- Side plate that joins two lift motors, one above and one below, to the end of a boom. Two plates per boom end, 96 a year.
- Datum: the rotor axis at the boom's mid-height; x towards the boom, y up.
- The boom, 130 high and 90 wide, ends at x = 55. Threaded M5 spacers lie in it at x = 73 and 133, y = ±42.
- Two motor seats, 90 wide, have M5 threads at x = ±28, y = ±57.5.
- A nylon end cap begins at x = -46. Its tongues take 3.5 mm tapping screws at x = -33, y = ±22.
- Each plate carries 420 N upward at the axis at full thrust, with rotor vibration.
- The plate lies outside the boom in the airflow.

A flat plate on each side ties seats and boom together with screws alone, so a motor can be changed without touching a bond. I laser-cut it from 7075 and paint it.

The lever from the axis to the middle of the four boom screws is 103 mm, so each plate passes on 43 N m. The worst screw then bears about 284 N: 284 / (5 x 1.2) = 47 MPa on a 1.2 mm plate, which is little for 7075. Strength would allow thinner sheet; sideways shake from an unbalanced rotor is what I'd test at 1.2.

The plate laps the boom by 95 mm to reach both rows of spacers. It keeps the full 130 mm depth across the seats and narrows a little at its inner end. A 56 mm window opens the middle, between the screw rows. The outline is symmetric about mid-height, so one plate fits every place.

The part in build123d (millimetres):

```python
"""Cheek."""

import math
from functools import cache
from build123d import *

BOOM_W, BOOM_H, BOOM_LENGTH = 90, 130, 1800
ROTOR_Y = 955
SEAT_Z = 70
SEAT_T = 19
SEAT_SCREW_Y = 28
SEAT_SCREW_UP = 6.5
CHEEK_T = 1.2
CHEEK_LAP = 95
CHEEK_WINDOW = 56
SPACER_Y = (822, 882)
SPACER_Z = 42
CAP_SCREW = (13, 22)
CUT = Mode.SUBTRACT
SIDES = (1, -1)


def sin(a):
    return math.sin(math.radians(a))


def tan(a):
    return math.tan(math.radians(a))


def rounded(corners):
    """A closed wire through (point, radius) corners."""
    ends = []
    for k, (p, r) in enumerate(corners):
        p = Vector(p)
        a, b = ((Vector(corners[(k + i) % len(corners)][0]) - p).normalized() for i in (-1, 1))
        half = a.get_angle(b) / 2
        ends.append((p + a * (r / tan(half)), p + (a + b).normalized() * (r / sin(half) - r), p + b * (r / tan(half)), r))
    edges = []
    for (start, middle, end, r), after in zip(ends, ends[1:] + ends[:1]):
        edges += [Edge.make_three_point_arc(start, middle, end)] if r else []
        edges.append(Edge.make_line(end, after[0]))
    return Wire(edges)


def outline(corners):
    """A flat face through (x, y) or (x, y, radius) corners, facing up."""
    face = Face(rounded([(c[:2], c[2] if len(c) > 2 else 0) for c in corners]))
    return face if face.normal_at().Z > 0 else -face


CAP_AT = Pos(0, -BOOM_W / 2 - 1, 0)
CHEEK_SPACERS = [(ROTOR_Y - y, k * SPACER_Z) for y in SPACER_Y for k in SIDES]
CHEEK_SEATS = [(y, k * (SEAT_Z - SEAT_T + SEAT_SCREW_UP)) for k in SIDES for y in (-SEAT_SCREW_Y, SEAT_SCREW_Y)]
CHEEK_CAP = [(CAP_AT.position.Y + CAP_SCREW[0], k * CAP_SCREW[1]) for k in SIDES]


@cache
def make_cheek():
    front, rear, half = CAP_AT.position.Y + 0.5, ROTOR_Y - BOOM_LENGTH / 2 + CHEEK_LAP, BOOM_H / 2
    with BuildPart() as part:
        with BuildSketch():
            add(outline([(front, -half, 4), (50, -half, 20), (rear, -half + 8, 10), (rear, half - 8, 10), (50, half, 20), (front, half, 4)]))
            Circle(CHEEK_WINDOW / 2, mode=CUT)
            with Locations(*CHEEK_SPACERS, *CHEEK_SEATS):
                Circle(5.5 / 2, mode=CUT)
            with Locations(*CHEEK_CAP):
                Circle(2, mode=CUT)
        extrude(amount=CHEEK_T)
    return part.part


result = make_cheek()
```
